Design the sun of a 10:1 planetary stage. It takes 0.07 N m at most, in both directions, at up to 1,500 rpm, greased for life.

It drives three planets of 28 teeth, module 0.3, 20°, profile shift −0.7, on a 5.25 mm radius. The fixed ring has 63 teeth. All the backlash of this mesh is already in the planets' teeth.

The sun is carried by a hub. From the hub's end face, the planets lie 0.8 to 5.8 mm away and the planet carrier starts at 6.2 mm. On the way the sun passes a plate with a 4 mm hole. In the hub is a splined hole with 7 spaces of the same tooth form, 0.01 mm wider for play on the flanks, 2.5 mm across their bottoms, 2.0 mm between the hub's teeth and 5.3 mm deep. The sun must be centred by it and not come loose. It is pushed in between the planets blind. Yearly need: 4,000.

Ten to one with a 63-tooth ring means 7 teeth. Unshifted, they would be undercut. The limit is 1 − 7 × sin²20° / 2 = 0.59 module, so the shift is +0.7, which also suits the planets' −0.7 at the 5.25 mm radius. So much shift makes the tips pointed, and they are topped at 2.94 mm to keep a land of 0.4 module.

The blank is hobbed from end to end, 10.8 mm long. The same teeth then serve as the spline. Over 5 mm their tips are ground to 2.52 mm, a press fit in the hub that centres the sun. The step left behind seats on the hub's face.

The roots are 1.77 mm across, so 70 N mm gives 16 × 70 / (π × 1.77³) = 64 MPa in torsion. Each planet takes 70 / 3 / 1.05 = 22 N. 16MnCr5, case-hardened, gives hard flanks over a tough core. A 0.3 mm chamfer leads the free end between the planets.

The model, in CadQuery:

```python
"""Sun gear. Toothed from end to end at full thickness; the step down to the spline seats on the hub, and the chamfer leads it between the planets.
z = 0 is the spline's end, inside the hub; the hub's end face lies at z = 5, and the planets are above it."""

from math import acos, cos, degrees, pi, radians, sin, tan
import cadquery as cq

COVER_H = 15
REAR_H = 8
STACK_H = 18
FRONT_H = 7
ADAPTER_H = 12
Z_REAR = COVER_H
Z_STACK = Z_REAR + REAR_H
Z_FRONT = Z_STACK + STACK_H
Z_ADAPTER = Z_FRONT + FRONT_H
Z_RING = Z_ADAPTER + ADAPTER_H
LEAD_IN = 0.3
MODULE = 0.3
PRESSURE_ANGLE, SHIFT = 20, 0.7  # the shift frees the sun of undercut and keeps the contact off its base circle
SUN_TEETH = 7
SUN_D = 2.94  # topped, to leave a land of 0.4 module on its teeth
SUN_ROOT_D = MODULE * (SUN_TEETH - 2.5 + 2 * SHIFT)
PLANET_W = 5
THRUST_T = 0.3
END_PLAY = 0.1
SPLINE_D = 2.5
SPLINE_L = 5
SPLINE_PRESS = 0.02
INPUT_SEAT_Z = 10.6
ADAPTER_SPIGOT_L = 4
Z_COLLAR = 51.5
Z_INPUT_BEARING = Z_ADAPTER + INPUT_SEAT_Z
HUB_SEAT_Z = Z_INPUT_BEARING - Z_COLLAR
HUB_L = HUB_SEAT_Z + SPLINE_L
Z_THRUST_PLATE = Z_RING + ADAPTER_SPIGOT_L
Z_PLANET = Z_THRUST_PLATE + THRUST_T + END_PLAY
Z_SUN = Z_COLLAR + HUB_L - SPLINE_L
SUN_L = Z_PLANET + PLANET_W - Z_SUN


def polar(radius, angle):
    return radius * cos(radians(angle)), radius * sin(radians(angle))


def gear_outline(teeth, shift, root_d, tip_d, thinner, arcs=1):
    """Involute spur teeth, the first one on +x, with so many arcs to a flank; below the base circle the flanks are radial."""
    angle = radians(PRESSURE_ANGLE)
    base = MODULE * teeth / 2 * cos(angle)
    root, tip = root_d / 2, tip_d / 2
    start = max(base, root)

    def flank(radius, side, middle):
        roll = acos(base / max(radius, start))
        half = (pi / 2 + 2 * shift * tan(angle) - thinner / MODULE) / teeth + tan(angle) - angle - tan(roll) + roll
        return polar(radius, middle + side * degrees(half))

    radii = [start + (tip - start) * (k / (2 * arcs)) ** 1.2 for k in range(2 * arcs + 1)]
    outline = cq.Workplane("XY").moveTo(*flank(root, -1, 0))
    for k in range(teeth):
        here, ahead = k * 360 / teeth, (k + 1) * 360 / teeth
        if root < start:
            outline = outline.lineTo(*flank(start, -1, here))
        for i in range(0, 2 * arcs, 2):
            outline = outline.threePointArc(flank(radii[i + 1], -1, here), flank(radii[i + 2], -1, here))
        outline = outline.threePointArc(polar(tip, here), flank(tip, 1, here))
        for i in range(2 * arcs, 0, -2):
            outline = outline.threePointArc(flank(radii[i - 1], 1, here), flank(radii[i - 2], 1, here))
        if root < start:
            outline = outline.lineTo(*flank(root, 1, here))
        outline = outline.threePointArc(polar(root, (here + ahead) / 2), flank(root, -1, ahead))
    return outline.close()


spline, nose = SPLINE_D + SPLINE_PRESS, SUN_D - 2 * LEAD_IN
blank = (
    cq.Workplane("XZ")
    .polyline([
        (0, 0),
        (spline / 2 - LEAD_IN, 0),
        (spline / 2, LEAD_IN),
        (spline / 2, SPLINE_L),
        (nose / 2 + 1, SPLINE_L),
        (nose / 2 + 1, SUN_L - 1),
        (nose / 2, SUN_L),
        (0, SUN_L),
    ])
    .close()
    .revolve(360, (0, 0, 0), (0, 1, 0))
)
sun = gear_outline(SUN_TEETH, SHIFT, SUN_ROOT_D, SUN_D, 0, arcs=3).extrude(SUN_L).intersect(blank)

result = sun
```
